- Job: close the top of one window of a square lantern, join two corner posts and carry the roof.
- Measure heights from the table and distances from the lantern's centre line.
- Posts: their inside faces lie in one plane, 74.4 mm out. They cover from 62 to 75 mm on either side of the middle and end 205 mm up.
- Roof: its underside slopes at 47°, rising inward, and is 208.8 mm high above that plane. Seams under the roof take up to 10 mm beside each corner line.
- The same rail sits on each neighbouring side, at right angles.
- A 3 mm pane stands against the inside face, with its top edge at 188.6 mm. Cover at least 6 mm of it, but leave the window open up to 180 mm.
- Pull: 18 N upward from the roof when the lantern is snatched up.
- Quantity: 80,000 a year.

The rail needs an upright face for posts and pane, and a sloping one for the roof. One strip of 0.6 mm DC01 steel with a single fold gives both. It is notched and folded in a progressive die.

The lower edge is at 181 mm, so it covers 7.6 mm of the pane. The strip is 144 mm long and laps each post by 10 mm over a height of 24 mm, which is ample for spot welds.

Above the posts it narrows to 110 mm. At full length, the sloping seats of neighbouring rails would run into each other and into the roof's seams. The notches have a 3 mm radius in their corners.

The seat is 10 mm wide and lies flat under the roof at 47°, so it can be spot welded along its length and the 18 N spreads over several welds.

The model, in FreeCAD:

```python
"""Top rail.

x runs along it from its middle, y inward from its outer face, 74.4 mm out from
the lantern's centre line, and z up from its lower edge, 181 mm above the table.
"""

import FreeCAD as App
import Part
from FreeCAD import Vector
from math import cos, radians, sin, tan

T = 0.6
R = 0.6                     # inside bend radius
HALF = 75                   # centre to the outside of the posts
INNER = HALF - T            # centre to the outside of the rails
POST_H = 205                # ends under the roof
LINTEL_Z = 181
RAIL_L, NOTCH_R = 144, 3    # top rails, behind the posts
SEAT_L, SEAT_W = 110, 10    # flange of a top rail, under the roof
EAVE, EAVE_Z = 90, 193
PITCH = 47
SIN, COS = sin(radians(PITCH)), cos(radians(PITCH))


def roof_z(y, depth=0):
    """Height of the roof, or of a plane `depth` inside it, at y from the middle."""
    return EAVE_Z + ((EAVE - y) * SIN - depth) / COS


def step(point, length, angle):
    return point[0] + length * cos(radians(angle)), point[1] + length * sin(radians(angle))


def nearest_edge(shape, point):
    return min(shape.Edges, key=lambda e: e.CenterOfMass.distanceToPoint(point))


M = T / 2
RAIL_KNEE = (M, roof_z(INNER - M, T + M) - LINTEL_Z)
RAIL_TIP = step(RAIL_KNEE, SEAT_W, PITCH)

# sharp corners of the bend, outside and inside
MITRE = M * tan(radians(90 - PITCH) / 2)
OUTSIDE = (0, RAIL_KNEE[1] + MITRE)
INSIDE = (T, RAIL_KNEE[1] - MITRE)

profile = [
    (0, 0),
    OUTSIDE,
    step(RAIL_TIP, M, PITCH + 90),
    step(RAIL_TIP, M, PITCH - 90),
    INSIDE,
    (T, 0),
    (0, 0),
]
wire = Part.makePolygon([Vector(-RAIL_L / 2, y, z) for y, z in profile])
rail = Part.Face(wire).extrude(Vector(RAIL_L, 0, 0))
rail = rail.makeFillet(R, [nearest_edge(rail, Vector(0, *INSIDE))])
rail = rail.makeFillet(R + T, [nearest_edge(rail, Vector(0, *OUTSIDE))])

# notches clear the next rail and the roof's seam
NOTCH_X = (SEAT_L + HALF) / 2
NOTCH_Z = POST_H - LINTEL_Z + HALF / 2
notches = []
for x in (-NOTCH_X, NOTCH_X):
    notch = Part.makeBox(HALF, SEAT_W, HALF, Vector(x - HALF / 2, 0, NOTCH_Z - HALF / 2))
    corners = [e for e in notch.Edges if abs(e.tangentAt(e.FirstParameter).y) > 0.5]
    notches.append(notch.makeFillet(NOTCH_R, corners))

result = rail.cut(notches)
Part.show(result)
```
